- Spreads water along a roller brush with 1,150 mm of bristles.
- Datum: the bar's middle. Two clips for 20 mm pipe hold it 178 mm either side.
- Four bought nozzles with R1/8 threads, 5 mm long, point level at the brush.
- A feed elbow, also R1/8, comes in at the middle from the opposite side and must point 15 degrees downward.
- A guard 1,260 mm wide covers the brush and ends 14 mm behind the bar; the bar and its end fittings must stay within that width.
- Flow: 4.8 l/min at 3 bar. Pressure may reach 6 bar.
- Both ends must open for flushing out grit and scale.
- Outdoors. 200 a year.

The clips settle the outside at 20 mm; the wall is my choice. The nozzles screw straight into it, and their thread has a pitch of 0.907 mm. Because the tube is round, a 4 mm wall gives three turns that are complete all the way round, where 2 mm would give less than one. So I take 20 × 4 mm tube in 6061, saw it to 1,172 mm, tap it and anodise it. No bosses need welding.

The 12 mm bore is wide for the flow. Each half carries 2.4 l/min at 0.35 m/s, so all four nozzles see nearly the same pressure. They are 290 mm apart, at 145 and 435 mm either side of the middle, which shares out the bristles evenly.

The inlet is tapped through one wall, 165 degrees round from the nozzles, so its elbow points forward and 15 degrees down. The ends are opened to 12.5 mm and tapped M14 × 1.5, 13 mm deep, for screw plugs that come out for flushing. Three millimetres of wall remain there. At 6 bar the tube's stress is about 1 MPa.

CAD program (CadQuery, mm):

```python
"""Spray bar. A tube along z about its middle; the nozzles point along x, and y points down."""

import cadquery as cq

G18 = (9.728, 0.907)
M14 = (14, 1.5)
PIPE_D, PIPE_WALL, PIPE_TAP = 20, 4, 13
BAR_L = 1172
INLET_ANGLE = 165
NOZZLE_PITCH = 290
NOZZLE_YS = [(k - 1.5) * NOZZLE_PITCH for k in range(4)]

PIPE_DRILL_D, PIPE_DRILL_L = M14[0] - M14[1], PIPE_TAP + 5

r, end = PIPE_D / 2, BAR_L / 2
bore = [
    (M14[0] / 2, end),
    (M14[0] / 2, end - PIPE_TAP),
    (PIPE_DRILL_D / 2, end - PIPE_TAP),
    (PIPE_DRILL_D / 2, end - PIPE_DRILL_L),
    (r - PIPE_WALL, end - PIPE_DRILL_L - 0.15),
]  # M14 x 1.5
bar = (
    cq.Workplane("XZ")
    .polyline([(r, -end), (r, end), *bore, *[(x, -z) for x, z in bore[::-1]]])
    .close()
    .revolve(360, (0, 0), (0, 1))
)
nozzles = cq.Workplane("YZ").pushPoints([(0, z) for z in NOZZLE_YS]).circle(G18[0] / 2).extrude(PIPE_D)  # G1/8
inlet = cq.Workplane("YZ").circle(G18[0] / 2).extrude(PIPE_D).rotate((0, 0, 0), (0, 0, 1), INLET_ANGLE)  # G1/8

result = bar.cut(nozzles).cut(inlet)
```
